- Year's need: 2.
- Job: the undriven side of a camera arm's hand, from the wrist drum to the plate that holds the tool.
- Datum: wrist axis, hand straight, seen from the drum; angles count from forward, toward the tool first.
- Bush 38 across and 10 long, with a 1.6 mm flange on the drum's side; the drum's end face is 2 away.
- Tool plate: 100 wide, its back 163 from the axis. Its two M6 screws come through at x ±32 and reach 13 in.
- On the drum, a stop screw head 13 across and 8 high stands 38 from the axis at 165°. The hand bends 60°, and must stop 3° beyond either end against 260 N m at peak.
- A key must reach an oil plug 40 from the axis at 15°.
- Tool 5 kg; seawater.

The tool plate screws into this cheek's end edge, so thickness matters there: 10 mm leaves 2 mm on either side of an M6 thread. The cheek is a straight strip as wide as the tool plate, 100 mm, with a round end about the wrist axis.

Bending the hand moves the drum's stop screw from 165 to 225° round the cheek. A curved groove 14 wide takes its head. The head enters 6 mm, the groove is 7 deep, and 3 mm of plate stay behind it. At 260 N m the head pushes with 260 / 0.038 = 6.8 kN, about 88 MPa on the groove's end, so 6061-T6 will do.

Between the groove and the edge 5 mm remain. A 12 mm hole gives the key its way to the oil plug, and a 46 mm hole lies between bush and tool. After laser cutting, bush seat, groove and holes are milled in one set-up.

The part in CadQuery (millimetres):

```python
"""Wrist idle cheek."""

from math import ceil, cos, degrees, radians, sin
import cadquery as cq


def polar(radius, angle):
    return radius * cos(radians(angle)), radius * sin(radians(angle))


def pair(size, middle=0):
    return middle + size, middle - size


PITCH = {3: 0.5, 4: 0.7, 5: 0.8, 6: 1, 8: 1.25, 10: 1.5, 12: 1.75, 16: 2, 20: 2.5}
CAP_HEAD = {3: (5.5, 2.5), 4: (7, 3), 5: (8.5, 4), 6: (10, 5), 8: (13, 6), 10: (16, 8), 12: (18, 10)}  # ISO 4762: head, key
HAND = 175
WRIST_REACH = 60
FILL_R = 40
FILL_ACCESS = 12
# a screw head in a drum's cap runs in a groove of the idle cheek
STOP_SCREW, STOP_ANGLE, STOP_GROOVE, STOP_DEPTH, STOP_BEYOND = 8, -30, 14, 7, 3
SIDE, FLAT_ANGLE, STOP_R = -1, 75, 38
BUSH_D = 38
CHEEK_T = 10
HAND_W, HAND_HOLE, TOOL_T, HAND_BOLTS = 100, (0, 92, 46), 12, pair(32)


def tap(body, plane, points, size, engaged):
    """Blind threads for screws that go in so far: the tap runs 1.5 pitches further, the drill two more."""
    thread = ceil(engaged + 1.5 * PITCH[size])
    drill = round(size - PITCH[size] + 0.01, 1)
    face = cq.Workplane(plane)
    body = body.copyWorkplane(face).pushPoints(points).hole(size, thread)
    return body.copyWorkplane(face).pushPoints(points).hole(drill, thread + 2 * PITCH[size])


def hand_cheek():
    end = HAND - TOOL_T
    cheek = (
        cq.Workplane("XY")
        .moveTo(-HAND_W / 2, 0)
        .threePointArc((0, -HAND_W / 2), (HAND_W / 2, 0))
        .lineTo(HAND_W / 2, end)
        .lineTo(-HAND_W / 2, end)
        .close()
        .moveTo(*HAND_HOLE[:2])
        .circle(HAND_HOLE[2] / 2)
        .extrude(CHEEK_T)
    )
    end_face = cq.Plane(origin=(0, end, CHEEK_T / 2), xDir=(1, 0, 0), normal=(0, 1, 0))
    return tap(cheek, end_face, [(x, 0) for x in HAND_BOLTS], 6, 13)


def on_cheek(angle):
    """Where an angle of a drum's cap lies on the idle cheek, with the joint straight."""
    return SIDE * (FLAT_ANGLE - angle) - 90


def stop_groove(reach):
    """The stop screw's head meets its ends just beyond the joint's range."""
    start, more = on_cheek(STOP_ANGLE), STOP_BEYOND - degrees((STOP_GROOVE - CAP_HEAD[STOP_SCREW][0]) / 2 / STOP_R)
    first, last = start - more, start + reach + more
    middle = (first + last) / 2
    r = STOP_GROOVE / 2
    inner, outer = STOP_R - r, STOP_R + r

    def tip(angle, out):
        """The far point of a round end."""
        x, y = polar(STOP_R, angle)
        dx, dy = polar(r, angle + out)
        return x + dx, y + dy

    return (
        cq.Workplane("XY", origin=(0, 0, CHEEK_T - STOP_DEPTH))
        .moveTo(*polar(outer, first))
        .threePointArc(polar(outer, middle), polar(outer, last))
        .threePointArc(tip(last, 90), polar(inner, last))
        .threePointArc(polar(inner, middle), polar(inner, first))
        .threePointArc(tip(first, -90), polar(outer, first))
        .close()
        .extrude(STOP_DEPTH)
    )


top = cq.Workplane("XY", origin=(0, 0, CHEEK_T))

result = (
    hand_cheek()
    .copyWorkplane(top)
    .hole(BUSH_D)
    .copyWorkplane(top)
    .pushPoints([polar(FILL_R, on_cheek(180))])
    .hole(FILL_ACCESS)
    .cut(stop_groove(WRIST_REACH))
)
```
